An office chair's seat is bolted to this plate, which tilts 9.3 degrees, front edge up, on an 11.9 mm pivot pin in 16 mm bushes with 2 mm flanges, between housing walls 75 mm apart. From that pivot's axis (y rearward, z up), the seat board lies at z 18 with M6 bolts at x ±75, y ±100; an M12 eye bolt with a 25 mm eye hangs from an 11.9 mm pin at y −69, z 0 and pulls down with up to 4.4 kN; an 11.9 mm drive pin at y 91, z 0 presses down through a 63.4 mm wide shoe, 15 mm tall below the pin's axis, and moves 12.9 mm rearward along the plate; and a finger guard clasps the front edge, with an M4 screw at y −105. The seat carries 1,400 N, and the yearly need is 30,000.

Three pins lie at one height, 18 mm under the board, so a hat section suits. Its flanges bolt to the board and its walls carry two of the pins. Stamped from 3 mm S355, it is 70 mm wide over the walls, which leaves room for the bush flanges between the housing's walls. The flanges reach x ±88, past the seat bolts, and the plate is 240 mm long.

The floor's upper face lies 15 mm below the pins. That clears the eye's 12.5 mm radius and gives the shoe its track, in a channel 64 mm wide. A 15 x 28 mm slot lets the bolt swing. At its pin, 4.4 kN on two 3 mm walls makes a bearing pressure of about 62 MPa.

The drive pin's slots leave 2 mm at each end of its travel and 0.75 mm below it, so the pin bears on the shoe and not on the sheet's edge.

CAD program (CadQuery, mm):

```python
"""Seat plate. The pivot's axis, the brief's datum, lies at z 62 here; y runs rearward and z up."""

import math
import cadquery as cq

PLATE_SHEET = 3
PLATE_HALF = 35
SEAT_PIVOT, BACK_PIVOT, DRIVE_PIN, BOLT_PIN = (0, 62), (49, 21), (91, 62), (-69, 62)
RECLINE = 20
PIN_D = 11.9
PIN_HOLE = 12.2
BUSH_D = 16
PLATE_LENGTH, PLATE_REACH, PLATE_Z = 240, 88, (44, 80)
PLATE_BOLTS = [(x, y) for x in (-75, 75) for y in (-100, 100)]
GUARD_SCREW = (0, -105)
BOLT_D = 12


def about_back_pivot(point, degrees):
    """Where a point that turns with the chair's back, as the drive pin does, lies when the back is reclined so far."""
    a = math.radians(degrees)
    y, z = point[0] - BACK_PIVOT[0], point[1] - BACK_PIVOT[1]
    return (
        BACK_PIVOT[0] + y * math.cos(a) + z * math.sin(a),
        BACK_PIVOT[1] - y * math.sin(a) + z * math.cos(a),
    )


DRIVE_SLIP = math.dist(about_back_pivot(DRIVE_PIN, RECLINE), SEAT_PIVOT) - math.dist(DRIVE_PIN, SEAT_PIVOT)

(low, top), t = PLATE_Z, PLATE_SHEET
inner = PLATE_HALF - t

# The hat section, with its flanges' corners rounded
plate = (
    cq.Workplane("XZ", origin=(0, PLATE_LENGTH / 2, 0))
    .moveTo(0, low)
    .lineTo(PLATE_HALF - 2 * t, low)
    .tangentArcPoint((PLATE_HALF, low + 2 * t), relative=False)
    .lineTo(PLATE_HALF, top - 2 * t)
    .tangentArcPoint((PLATE_HALF + t, top - t), relative=False)
    .lineTo(PLATE_REACH, top - t)
    .lineTo(PLATE_REACH, top)
    .lineTo(inner + 2 * t, top)
    .tangentArcPoint((inner, top - 2 * t), relative=False)
    .lineTo(inner, low + 2 * t)
    .tangentArcPoint((inner - t, low + t), relative=False)
    .lineTo(0, low + t)
    .mirrorY()
    .extrude(PLATE_LENGTH)
    .faces("<X or >X")
    .edges("|Z")
    .fillet(12)
)

# Openings in the floor
bolt_opening = (
    cq.Workplane(origin=(0, BOLT_PIN[0] - 2, low))
    .box(BOLT_D + 3, 28, 4 * t)
    .edges("|Z")
    .fillet(4)
)
floor_opening = cq.Workplane(origin=(0, 18, low)).box(40, 90, 4 * t).edges("|Z").fillet(12)

# Holes across both walls
drive_slot = (
    cq.Workplane(origin=(0, DRIVE_PIN[0] + DRIVE_SLIP / 2, DRIVE_PIN[1] - 0.3))
    .box(120, DRIVE_SLIP + PIN_D + 4, PIN_HOLE + 0.6)
    .edges("|X")
    .fillet(PIN_D / 2)
)
walls = cq.Workplane("YZ", origin=(-60, 0, 0))
bolt_hole = walls.pushPoints([BOLT_PIN]).circle(PIN_HOLE / 2).extrude(120)
bush_hole = walls.pushPoints([SEAT_PIVOT]).circle(BUSH_D / 2).extrude(120)  # H7 for the bushes

floor = cq.Workplane("XY", origin=(0, 0, low))
plate_bolts = floor.pushPoints(PLATE_BOLTS).circle(7 / 2).extrude(top - low)
guard_screw = floor.pushPoints([GUARD_SCREW]).circle(4 / 2).extrude(t)  # M4

result = (
    plate.cut(bolt_opening)
    .cut(floor_opening)
    .cut(bolt_hole)
    .cut(drive_slot)
    .cut(plate_bolts)
    .cut(bush_hole)
    .cut(guard_screw)
)
```
